The front hull support of our underwater vehicle is a soft plastic U, and tools and lines will scuff it. Give its front a hard, neat face. It carries no other load.

From the hull's axis, x across and heights up: the support is 288 mm wide between two uprights, its round seat has a 110 mm radius, its sides go straight down to -40, and its curved underside reaches -131. The edge between its front and its underside is rounded by 4 mm. A round window of 218 mm, on the same axis, starts 2.5 mm ahead of the support and must stay clear, also when the support moves forward around it as the frame soaks.

There are thirteen M3 threads in the support: at (0, -118); on a 118 mm radius at 24, 34 and 64 degrees either side of the bottom; and at (±120, -17), (±118, -30) and (±135, -34).

The support grows by up to 2.5 % when soaked; metal won't. Salt water. Two a year.

The difficulty is the growth, not the strength. A metal plate screwed tight at thirteen points would fight the plastic every time it soaks or dries.

So one screw, at the bottom centre, has a round hole and fixes the plate. The other twelve have slots that point away from it, each as long as 2.5 % of its distance. The farthest screw is 159 mm away and gets 4 mm of travel. The slots run outward only, since the support is dry at assembly.

5052 aluminium sheet, 3.04 mm thick, resists salt water and is anodised grey. Laser cutting makes the outline and all the slots in one pass.

The plate follows the support's outline, but stops 1 mm short of each upright and 8 mm below the axis. Its opening has a 110.5 mm radius, 1.5 mm clear of the window.

The plate's lower edge is drawn in by 4 mm, to end where the support's flat front ends. At the full outline it would stand 4 mm out over the support's rounded edge, and a thin line could catch behind it. The screws leave room for this: 4 mm of metal or more remains between each slot and the lower edge.

The model, in OpenSCAD:

```openscad
// Face plate.

$fn = 96;

SIDES = [-1, 1];
CLEAR_3 = 3.4;  // clearance drill
SWELL = 0.025;  // of soaked polyamide
EDGE_R = 4;  // rounding of the support's edges
UPRIGHT_IN = 144;
CRADLE_TOP = 8;
CRADLE_HALF = [[UPRIGHT_IN, CRADLE_TOP, 0], [UPRIGHT_IN, -40, 0], [77, -107, 60], [28, -131, 60]];
FACE_T = 3.04;
FACE_TOP = -8;
FACE_R = 110.5;
FACE_BOLT_R = 118;
FACE_ANGLES = [24, 34, 64];
FACE_WING = [[120, -17], [118, -30], [135, -34]];
ARC_STEPS = 24;
eps = 0.01;

function polar(radius, angle) = radius * [cos(angle), sin(angle)];

// An outline from its half at +x, listed from the top down.
function across_x(half) = concat(
    half,
    [for (i = [len(half) - 1 : -1 : 0]) [-half[i][0], half[i][1], half[i][2]]]
);

// The arc that rounds corner p between a and b, on a clockwise outline.
function corner_arc(a, p, b, radius) =
    let (
        heading = atan2(p[1] - a[1], p[0] - a[0]),
        change = atan2(b[1] - p[1], b[0] - p[0]) - heading,
        turn = change - 360 * round(change / 360),
        start = [p[0], p[1]] - polar(radius * tan(abs(turn) / 2), heading),
        centre = start - polar(radius, heading + 90)
    )
    [for (i = [0 : ARC_STEPS]) centre + polar(radius, heading + 90 + turn * i / ARC_STEPS)];

// A face from corners [x, y, radius], listed clockwise.
module outline(corners) {
    n = len(corners);
    polygon([
        for (i = [0 : n - 1])
            each corner_arc(corners[(i + n - 1) % n], corners[i], corners[(i + 1) % n], corners[i][2])
    ]);
}

FIXED = [0, -FACE_BOLT_R];
SLIDING = [
    for (s = SIDES)
        for (p = concat(FACE_WING, [for (a = FACE_ANGLES) polar(FACE_BOLT_R, a - 90)]))
            [s * p[0], p[1]]
];
// Larger than the plate by EDGE_R all round; drawn in by as much, its lower edge ends with the support's flat front
FACE_OUTLINE = across_x([
    [UPRIGHT_IN - 1 + EDGE_R, FACE_TOP + EDGE_R, 2 + EDGE_R],
    [UPRIGHT_IN - 1 + EDGE_R, CRADLE_HALF[1][1] - 1 + EDGE_R, 6 + EDGE_R],
    CRADLE_HALF[2],
    CRADLE_HALF[3]
]);

// A slot that lets a screw in polyamide move away from a fixed point as the support swells.
module swell_slot(at, fixed, width) {
    hull()
        for (end = [at, at + SWELL * (at - fixed)])
            translate(end)
                circle(d = width);
}

linear_extrude(height = FACE_T)
    difference() {
        offset(delta = -EDGE_R)
            outline(FACE_OUTLINE);
        circle(r = FACE_R, $fn = 360);
        translate(FIXED)
            circle(d = CLEAR_3);
        for (at = SLIDING)
            swell_slot(at, FIXED, CLEAR_3);
    }
```
